A six-rotor drone has two centre plates with the battery between them. This is the lower one, and it also distributes the battery's current. Positions are from the craft's centre.

- Six arms, 60 degrees apart. Measured out along its own line, each stands on the plate from 100 to 109 mm, up to 32 mm wide, and is held by two M2.5 screws at 104 mm, 11 mm either side of that line.
- Each arm pulls outward with 53 N at full thrust. A 0.95 kg payload hangs from the same screws.
- A 44 mm wide battery lies on top, along a line midway between two arms. Two 10 mm straps, 55 mm apart, go round it and the plate.
- Up to 120 A enters at the tail end of that line and spreads to all six arms. The copper is drawn separately.
- Longest dimension 250 mm.
- 20,000 a year.

The plate has to be structure and conductor carrier at once, so it is a routed glass-epoxy board, 1.6 mm thick, with room for copper on both faces. Its outline is a six-pointed star, 222 mm from tip to tip, which reaches 2 mm past the arms' feet. The bays between the arms are cut back to 76.5 mm from the centre, with 25 mm radii at their corners.

Two rings of curved slots take out about 7 g. The inner ring, 6 mm wide at 37.5 mm radius, also takes the straps: its slot ends lie 55 mm apart along the battery and just outside its flanks. The narrowest bridge between inner slots is 10.2 mm, so 53 N gives 53 / (10.2 x 1.6) = 3.2 MPa even if it all passes there.

Each ring has five slots, not six. The tail bay stays whole, because the battery's current enters there. Twelve 2.7 mm holes clear the M2.5 screws.

CAD program (build123d, mm):

```python
"""Lower plate."""

import functools
from math import cos, radians, sin, tan
from build123d import *

ARMS = 6
ARM_ANGLES = [k * 360 / ARMS for k in range(ARMS)]
TAIL = 30  # bearing of the tail bay, along the battery's line
PLATE_T = 1.6
POST_SCREWS = [(104, 11), (104, -11)]
FRAME_HOLE = 2.7
PLATE_TIP, PLATE_TIP_HALF, PLATE_FLANK = 111, 15.7, 5
PLATE_BAY, PLATE_BAY_ROUND, PLATE_TIP_ROUND = 76.5, 25, 1
CURVED_SLOTS = [(55, 7.5, 36), (37.5, 6, 35)]  # lower plate: radius, width, angle between the end centres


def turned(x, y, angle):
    return x * cos(radians(angle)) - y * sin(radians(angle)), x * sin(radians(angle)) + y * cos(radians(angle))


def round_the_craft(points):
    return [turned(x, y, a) for a in ARM_ANGLES for x, y in points]


def nearest(shapes, *points):
    return [shapes.sort_by_distance(p)[0] for p in points]


@functools.cache
def plate_outline():
    slope, bay = tan(radians(PLATE_FLANK)), radians(180 / ARMS)
    back = (PLATE_TIP * cos(bay) + PLATE_TIP_HALF * sin(bay) - PLATE_BAY) / (cos(bay) - slope * sin(bay))
    root_x, root_y = PLATE_TIP - back, PLATE_TIP_HALF + back * slope
    with BuildSketch() as star:
        Polygon(*round_the_craft([(root_x, -root_y), (PLATE_TIP, -PLATE_TIP_HALF), (PLATE_TIP, PLATE_TIP_HALF), (root_x, root_y)]), align=None)
        fillet(nearest(star.vertices(), *round_the_craft([(root_x, -root_y), (root_x, root_y)])), PLATE_BAY_ROUND)
        fillet(nearest(star.vertices(), *round_the_craft([(PLATE_TIP, -PLATE_TIP_HALF), (PLATE_TIP, PLATE_TIP_HALF)])), PLATE_TIP_ROUND)
    return star.sketch


@functools.cache
def curved_slots(radius, width, span):
    with BuildSketch() as slots:  # the tail bay has none: the battery's current enters there
        for bay in ARM_ANGLES[1:]:
            with BuildLine(mode=Mode.PRIVATE) as middle:
                CenterArc((0, 0), radius, TAIL + bay - span / 2, span)
            SlotArc(middle.edges()[0], width)
    return slots.sketch


with BuildPart() as plate:
    with BuildSketch():
        add(plate_outline())
        for slot in CURVED_SLOTS:
            add(curved_slots(*slot), mode=Mode.SUBTRACT)
    extrude(amount=PLATE_T)
    with Locations(*round_the_craft(POST_SCREWS)):
        Hole(FRAME_HOLE / 2)

result = plate.part
```
